A glass code disc, 40 mm across with a 12 mm hole and 1 mm thick, has to be carried on an encoder's shaft. Its front face is the datum; distances run rearward.

A glass reticle stands only 0.1 mm ahead of the disc, at radius 14 to 20, and the disc must never touch it. The shaft is 8.005 mm h5 and ends at 7.5, its last 0.5 mm chamfered. Ahead, the last bearing's inner ring ends at −3.45, and a fixed lip with a 13.6 mm hole ends at −1.95. A circuit board crosses at 8.55.

At assembly the disc is shifted sideways under a microscope until its track runs true, and the hub's place along the shaft is set with a shim in the reading gap. Both then stay put for life. Speed is up to 4500 rpm, temperature up to 85 °C, and loads are negligible. 10,000 a year.

What decides this hub is the disc's wobble. The bore is 8.01 mm to H6 and 10.5 mm long, of which 10 mm bears on the shaft. The shim sets the gap on one side only, and half a turn later the far side of the rim comes round. At the loosest fit, 0.020 mm of play, it can stand 0.020 / 10 × 40 = 0.08 mm nearer, which is inside the 0.1 mm gap. At the tightest, 0.005 mm is left, so the hub still slides up to its shim. A bore of 8.03 mm would allow 0.040 mm of play and a swing of 0.16 mm, which is 0.06 mm more than the gap, and the disc could strike the reticle. At 8.01 mm, a bore half as long would let it touch as well.

It is turned from 6061 aluminium, which keeps the rotating mass low. Bore, disc seat and pilot are cut in one chucking, so the seat is square to the bore.

The disc lies on a flange 18 mm across and 1.2 mm thick, well inside the reticle. The pilot behind it is 11.7 mm, which lets the disc shift 0.15 mm each way for centring. A 10 mm nose reaches forward through the fixed lip and stops 0.45 mm from the bearing, so there is room to set the gap. The hub is bonded to the shaft, and the disc to the hub.

The model, in CadQuery:

```python
"""Disc hub. z runs rearward from the nose's front end; the disc's front face, the datum, lies at z = 3."""

import cadquery as cq

GLUE_GAP = 0.01  # at 0.03 the disc could wobble into the reticle
ENCODER_BEARING = (8, 16, 5)
STUB_SHOULDER_D = 10
DISC_HUB, DISC_HUB_NOSE, DISC_HUB_FLANGE = (18, 10.5), 1.8, 1.2  # the longer the bore, the less the disc can wobble
CODE_DISC = (40, 12, 1)
DISC_PLAY = 0.3

DISC_SEAT = DISC_HUB_NOSE + DISC_HUB_FLANGE
DISC_HUB_BORE = ENCODER_BEARING[0] + GLUE_GAP
DISC_HUB_OUTLINE = [(STUB_SHOULDER_D / 2, 0), (STUB_SHOULDER_D / 2, DISC_HUB_NOSE), (DISC_HUB[0] / 2, DISC_HUB_NOSE), (DISC_HUB[0] / 2, DISC_SEAT), ((CODE_DISC[1] - DISC_PLAY) / 2, DISC_SEAT),
                    ((CODE_DISC[1] - DISC_PLAY) / 2, DISC_HUB[1] - 0.3), ((CODE_DISC[1] - DISC_PLAY) / 2 - 0.3, DISC_HUB[1])]

hub = (
    cq.Workplane("XZ")
    .polyline([(DISC_HUB_BORE / 2, 0), *DISC_HUB_OUTLINE, (DISC_HUB_BORE / 2, DISC_HUB[1])])
    .close()
    .revolve(360, (0, 0), (0, 1))
)

result = hub
```
